- Two of these tie a pair of unpowered load skates together at an adjustable distance. They carry none of the load.
- Datum: the bar's middle.
- Each skate holds the bar in a sleeve of 31 mm bore, 295 mm long. The sleeves' middles are set anywhere from 400 to 590 mm either side of the datum and clamped by an M8 set screw.
- A tow hitch straddles the middle of either bar with a 31 mm wide jaw. A 10 mm pin passes through both, along the direction of towing.
- Load: a 500 N hand pull at the middle, square to the bar.
- Carried by hand; no longer than 1.8 m.
- Factory floors: dust, coolant.
- 400 a year.

At the widest setting the sleeves reach 738 mm from the middle. A length of 1,610 mm leaves 67 mm beyond each and stays under the 1.8 m limit.

The bar is carried by hand, so it is 30 x 3 mm tube of about 3.2 kg; a solid bar would weigh 8.9 kg. The diameter leaves 1 mm in the sleeves for paint and dirt.

Its worst place is the 10.2 mm cross hole at the middle, because the pin runs in the towing direction and takes out the metal that bends most. Between the sleeves there are 885 mm, so 500 N gives 111 N m. The section left at the hole has about 890 mm³, which makes 125 MPa. S355 takes that with room for the stress peak at the hole's edge.

It is sawn from stock tube, drilled in a jig and powder coated. The cross hole is plugged for coating, as powder on its wall would take up most or all of the pin's 0.2 mm play. Both bars are drilled, so either can go in front.

CAD program (CadQuery, mm):

```python
"""Bar. Its origin is at one end and z runs along it; the datum, its middle, is at z = 805."""

import cadquery as cq

BAR_TUBE = (30, 3)
BAR_L = 1610
HITCH_PIN_HOLE = 10.2


def tube(section, length):
    return (
        cq.Workplane("XY")
        .circle(section[0] / 2)
        .circle(section[0] / 2 - section[1])
        .extrude(length)
    )


# either bar takes the hitch's pin
pin_hole = (
    cq.Workplane("YZ", origin=(0, 0, BAR_L / 2))
    .circle(HITCH_PIN_HOLE / 2)
    .extrude(BAR_TUBE[0], both=True)
)

bar = tube(BAR_TUBE, BAR_L).cut(pin_hole)

result = bar
```
